- Keeps a drone arm's latch lever shut until a finger frees it, and shows by its snap that the latch is home.
- It mounts on a flat under the arm's socket, 14.3 mm wide, with the two M4 bolts that already cross the socket, 23 mm apart.
- A 4 mm stud in the lever comes to rest 35.2 mm from the line of those bolts, midway between them. Its end stands 2.6 mm proud of the flat's plane.
- The lever swings in that plane and brings the stud in from outside.
- It must engage by itself and release with one finger, at a force near 10 N.
- Several uses a day, outdoors in spray.
- 1,200 a year.

A leaf spring does the whole job in one piece: foot, spring and lock. Hard 301 strip, 0.6 mm thick, is laser cut and bent once.

The foot takes both bolts, so it can't turn. From it a tongue 14 mm wide runs to a 5.5 mm eye, which drops over the 4 mm stud with 0.75 mm of play all round. Beyond the eye the end is bent up by 30°. The arriving stud slides under this tab and lifts the tongue, and the same tab is the finger's grip.

About 27 mm of tongue bends freely. The finger pulls near the end of the tab, about 40 mm from the root, and there it takes about 11 N to lift the eye by 2.6 mm. That stresses the root to at most 600 MPa, well below the yield of hard 301. Stiffness grows with the cube of the thickness: strip of 0.46 mm would open at 5 N, half of the force asked for, and strip of 0.8 mm would take some 26 N, too much for one finger.

Pushing the stud under the tab takes about 8 N, and the lever's closing spring, of 0.3 N m, gives only 5 N at the stud: the lever would stop at the tab until a hand pressed it home. For the catch to engage by itself, that spring must give 0.6 N m, or nearly 10 N at the stud. This is asked of the spring's designer. Wire of 2.1 mm instead of 1.7, in six coils of 14 mm mean diameter instead of eight narrower ones, does it in the room between the lever's lugs; the holes for the spring's legs in lever and clevis move to suit.

The part in CadQuery (millimetres):

```python
"""Safety catch. A leaf spring. The lever's stud lifts its flared tab and drops into its eye; a finger lifts the tab to free the lever.

The origin lies on the flat, over the arm tube's axis and 1.5 from the line of the bolts. y points to the stud, and z away from the flat, which is down on the drone.
"""

import math
import cadquery as cq

M4_CLEAR = 4.5
PIN_OFFSET = 12  # of the arm's hinge pin from the arm tube's axis
SOCKET_BOLTS = (54, 77)
BOLT_OFFSET = 1.5  # of the cross bolts from the tube's axis, so that the tube can be bolted in one way round only
LATCH = (4, -34)  # the lever's pin, from the arm's hinge pin
CATCH_T, CATCH_W, CATCH_EYE, CATCH_KNEE, CATCH_BEND, CATCH_FLARE, CATCH_TAB = 0.6, 14, 5.5, 40.5, 2, 30, 7  # safety catch under the socket; a finger lifts its tab with about 11 N
STUD_Y = -11.7


def sin(angle):
    return math.sin(math.radians(angle))


def cos(angle):
    return math.cos(math.radians(angle))


def both_sides(half):
    """A closed outline from its right half."""
    return [*half, *[(-x, y) for x, y in reversed(half)]]


CATCH_X = sum(SOCKET_BOLTS) / 2
CATCH_REACH = -STUD_Y - LATCH[1] - PIN_OFFSET


def catch_outline(length):
    """A foot for both cross bolts, and a tongue along y."""
    half, foot = (SOCKET_BOLTS[1] - SOCKET_BOLTS[0] + 11) / 2, 6.5
    return both_sides([(half, -foot), (half, foot), (CATCH_W / 2, foot), (CATCH_W / 2, length)])


def flare_point(radius, angle, along=0):
    """A point (y, z) on the bend, or further along its tangent."""
    return (
        CATCH_KNEE + radius * sin(angle) + along * cos(angle),
        CATCH_T + CATCH_BEND - radius * cos(angle) + along * sin(angle),
    )


CATCH_HOLES = [*[(x - CATCH_X, -BOLT_OFFSET, M4_CLEAR) for x in SOCKET_BOLTS], (0, CATCH_REACH, CATCH_EYE)]

flat = (
    cq.Workplane("XY")
    .polyline(catch_outline(CATCH_KNEE))
    .close()
    .extrude(CATCH_T)
    .edges("|Z")
    .edges("not >Y")
    .fillet(3)
)

outer = CATCH_BEND + CATCH_T
flare = (
    cq.Workplane("YZ")
    .moveTo(*flare_point(outer, 0))
    .threePointArc(flare_point(outer, CATCH_FLARE / 2), flare_point(outer, CATCH_FLARE))
    .lineTo(*flare_point(outer, CATCH_FLARE, CATCH_TAB))
    .lineTo(*flare_point(CATCH_BEND, CATCH_FLARE, CATCH_TAB))
    .lineTo(*flare_point(CATCH_BEND, CATCH_FLARE))
    .threePointArc(flare_point(CATCH_BEND, CATCH_FLARE / 2), flare_point(CATCH_BEND, 0))
    .close()
    .extrude(CATCH_W / 2, both=True)
    .faces(">Y")
    .edges("not |X")
    .fillet(3)
)

catch = flat.union(flare)
for x, y, d in CATCH_HOLES:
    catch = catch.cut(cq.Workplane("XY").center(x, y).circle(d / 2).extrude(CATCH_T))

result = catch
```
